Two horns stand on the brows of a floor toy for children from three years, so 200,000 are needed a year, and one shape should serve left and right. Each is cemented to a flat round seat 12.6 mm across; from the seat's centre an 8.9 mm hole runs 2.9 mm through the wall into a wider hollow, its axis leaning 17° from the seat's normal, with a keying flat 3.95 mm from that axis, on the side to which the hole leans. The horn should look about 35 mm long and pointed, yet a child may fall on it, pull it with 90 N or lift the 515 g toy by it, and it must spring back after being bent flat in a parcel.

A rigid horn of this length would stab or snap, so it is soft PVC, which bends and recovers. It tapers from 11.8 mm across at the root to a 1 mm round tip, 33 mm up, with a slight curve.

A tapered core enters from the root, 4.5 mm wide there and 2 mm wide at its end, 24 mm up. It makes the horn softer and keeps the thick root from sinking. The last 9 mm are solid.

The spigot is 8.8 mm thick and leans 17° to fill the hole, and its flat sets the direction. Because the horn's curve, the spigot's lean and the flat are symmetrical about one plane, the seats alone decide which way a horn splays, and one mould serves both sides. Under 90 N the cement round the spigot carries about 90 / (π x 8.8 x 2.9) = 1.1 MPa, before the seat's face is counted. That joint is to be tested.

The part in CadQuery (millimetres):

```python
"""Brow horn."""

import math
import cadquery as cq

BOSS_DRAFT = 0.6
HEAD_TILT = 35
HORN_LEAN = 18
# rings (y, z, radius) from the root to the tip; spigot's diameter; core's diameter and depth
HORN = dict(
    rings=[(0, 0, 5.9), (0.7, 8, 5.2), (0.7, 16, 4.4), (-0.3, 23.5, 3.5), (-2, 29.5, 2.5), (-3.1, 32.4, 1.6), (-3.5, 33.3, 0.5)],
    spigot=8.8,
    core=(4.4, 24),
)


def refined(points):
    """The points of a curve, with one more between each two: on the cubic through its neighbours, eased where they are unevenly spaced."""
    near = [points[0] * 2 - points[1], *points, points[-1] * 2 - points[-2]]
    out = []
    for a, b, c, d in zip(near, near[1:], near[2:], near[3:]):
        ab, bc, cd = (max((q - p).Length, 0.01) for p, q in ((a, b), (b, c), (c, d)))
        leave = ((b - a) * (bc / ab) + (c - b) * (ab / bc)) * (1 / (ab + bc))
        arrive = ((c - b) * (cd / bc) + (d - c) * (bc / cd)) * (1 / (bc + cd))
        out += [b, (b + c) * 0.5 + (leave - arrive) * (bc / 8)]
    return out + points[-1:]


def peg(at, d, z0, z1, draft=BOSS_DRAFT):
    """A round post or hole that is d across at z0 and narrows toward z1."""
    height = abs(z1 - z0)
    return cq.Workplane(obj=cq.Solid.makeCone(
        d / 2, d / 2 - height * math.tan(math.radians(draft)), height,
        cq.Vector(*at, z0), cq.Vector(0, 0, z1 - z0)))


def spigot(z0, z1):
    """A horn's spigot, with the flat that keys it, in the horn's frame."""
    d = HORN["spigot"]
    flat = cq.Workplane(cq.Plane((0, d / 2 - 0.5, 0), (1, 0, 0), (0, 1, -0.012))).rect(40, 40).extrude(20)
    return peg((0, 0), d + 0.06, z1, z0).cut(flat).rotate((0, 0, 0), (1, 0, 0), HEAD_TILT - HORN_LEAN)


def horn_core():
    d, depth = HORN["core"]
    return peg((0, 0.6), d + 2, -18, depth, 3)


def horn_blank():
    rings = [
        cq.Workplane(cq.Plane((0, y, z), (0, 1, 0), (0, 0, 1))).circle(radius).val()
        for y, z, radius in (p.toTuple() for p in refined(refined([cq.Vector(*ring) for ring in HORN["rings"]])))
    ]
    horn = cq.Workplane(obj=cq.Solid.makeLoft(rings))
    above = cq.Workplane("XY").rect(40, 40).extrude(20)
    return horn.union(spigot(-3.6, 3).cut(above))


result = horn_blank().cut(horn_core())
```
